Design the rear end of a hydraulic cylinder, 127.5 mm in bore, that drives a shake table's upper deck. Distances run back from its front face, on the cylinder's axis.

- Front: takes a welded barrel, ground to 152 mm outside, which enters 15 mm. Inside it a sleeve of 101.6 mm outside and 76.2 mm bore is welded to the same seat.
- Top: a valve manifold seats on a plane 97 mm above the axis. Its 32 mm oil port is at 55 mm; its M12 screws are at 40 and 130 mm, 46 mm to each side.
- Rear: a tail with an internal M130 × 3 thread seats at 400 mm.
- A 10 mm sensor probe runs along the axis, screwed in from the rear with an M18 × 1.5 thread that seals.
- Oil at up to 280 bar; 357 kN pushing, 230 kN pulling.
- Four a year.

The piece is round except for the manifold's seat, and it is welded to the barrel. So it is turned from 228.6 mm S355 bar, which welds well, then milled flat at 97 mm and drilled.

A 152.1 mm socket centres the barrel. Behind it a 76.2 mm chamber continues the sleeve's bore to 80 mm deep, and the 32 mm port drops into it at 55 mm. Under the flat, 59 mm of steel remains above the chamber.

A 25 mm hole leads on from the chamber and leaves 7.5 mm round the probe. From the rear, a 16.5 mm hole with the M18 thread meets it, so the probe's own seal closes the oil space. The M130 stud is 45 mm long. In pull, 230 kN over about 12,000 mm² at its relief is only 19 MPa. Four M12 threads, 27 mm deep, hold the manifold.

The model, in build123d:

```python
"""Upper rear head. Welded on the barrel: z = 0 is its front face."""

import math
from collections import namedtuple
from build123d import *

Y = Vector(0, 1, 0)
ON_BASE = (Align.CENTER, Align.CENTER, Align.MIN)
SIDES = (-1, 1)
Tube = namedtuple("Tube", "d wall")
Drilling = namedtuple("Drilling", "at along d depth tap tap_depth pitch countersink ream", defaults=(0, 0, 0, 0, 0))
COARSE = {3: 0.5, 4: 0.7, 5: 0.8, 6: 1, 10: 1.5, 12: 1.75, 16: 2, 20: 2.5, 24: 3}
RUN_PLAY = 0.1
PORT = 32
BLOCK_SCREW_X = 46
BLOCK_SCREW_Z = (-15, 75)
FINE_PITCH = 1.5
NOSE_TUBE = Tube(228.6, 47.625)
UP_HEAD_L = 400
UP_TOP = 97
UP_THREAD = 130
UP_PITCH = 3
UP_SPIGOT = 45
UP_SOCKET = 15
UP_PORT = 55
UP_PILOT_D = 152
STOP_SLEEVE = Tube(133.35, 28.575)
PROBE_THREAD = 18


def tapped(at, along, size, depth, pitch=0, drilled=0):
    """A thread, with its core drilled three pitches further."""
    lead = pitch or COARSE[size]
    return Drilling(at, along, round(size - lead, 1), drilled or depth + 3 * lead, size, depth, pitch)


def drill(holes):
    """Takes drilled and tapped holes out of the part being built. A drill ends in its point."""
    for hole in holes:
        mouth = Plane(hole.at, z_dir=hole.along)
        with Locations(mouth):
            Cylinder(hole.d / 2, hole.depth, align=ON_BASE, mode=Mode.SUBTRACT)
            if hole.tap:
                Cylinder(hole.tap / 2, hole.tap_depth, align=ON_BASE, mode=Mode.SUBTRACT)
            if hole.countersink:
                Cone(hole.countersink / 2, hole.d / 2, (hole.countersink - hole.d) / 2, align=ON_BASE, mode=Mode.SUBTRACT)
        with Locations(mouth.offset(hole.depth)):
            Cone(hole.d / 2, 0, 0.3 * hole.d, align=ON_BASE, mode=Mode.SUBTRACT)


def half_section(corners):
    """The sketch that a round piece is revolved from: (radius, z) corners."""
    with BuildSketch(Plane.XZ, mode=Mode.PRIVATE) as sketch:
        Polygon(*corners, align=None)
    return sketch.sketch


def stud(size, pitch, shoulder, length):
    """The corners of a threaded stud from its shoulder to its tip; a negative length points to -z."""
    way, r, relief = math.copysign(1, length), size / 2, size / 2 - 0.75 * pitch
    return [(relief, shoulder), (relief, shoulder + 2 * pitch * way), (r, shoulder + 3 * pitch * way), (r, shoulder + length - pitch * way), (r - pitch, shoulder + length)]


def block_threads(top, port, outward):
    """The four threads that hold a manifold or a port block."""
    return [tapped((side * BLOCK_SCREW_X, top, port + outward * z), (0, -1, 0), 12, 27) for side in SIDES for z in BLOCK_SCREW_Z]


UP_CHAMBER, UP_CHAMBER_END = STOP_SLEEVE.d - 2 * STOP_SLEEVE.wall, UP_PORT + 25
UP_HEAD_DRILLINGS = [
    Drilling((0, UP_TOP, UP_PORT), (0, -1, 0), PORT, 67),
    *block_threads(UP_TOP, UP_PORT, 1),
    Drilling((0, 0, UP_CHAMBER_END), (0, 0, 1), 25, 215),
    tapped((0, 0, UP_HEAD_L + UP_SPIGOT), (0, 0, -1), PROBE_THREAD, 24, FINE_PITCH, 155),
]

r, socket = NOSE_TUBE.d / 2, (UP_PILOT_D + RUN_PLAY) / 2
inside = [(0, UP_CHAMBER_END), (UP_CHAMBER / 2, UP_CHAMBER_END), (UP_CHAMBER / 2, UP_SOCKET), (socket, UP_SOCKET), (socket, 0)]
outside = [(r - 10, 0), (r, 10), (r, UP_HEAD_L - 10), (r - 10, UP_HEAD_L), *stud(UP_THREAD, UP_PITCH, UP_HEAD_L, UP_SPIGOT), (0, UP_HEAD_L + UP_SPIGOT)]
with BuildPart() as part:
    revolve(half_section(inside + outside), Axis.Z)
    split(bisect_by=Plane((0, UP_TOP, 0), z_dir=Y), keep=Keep.BOTTOM)
    drill(UP_HEAD_DRILLINGS)

result = part.part
```
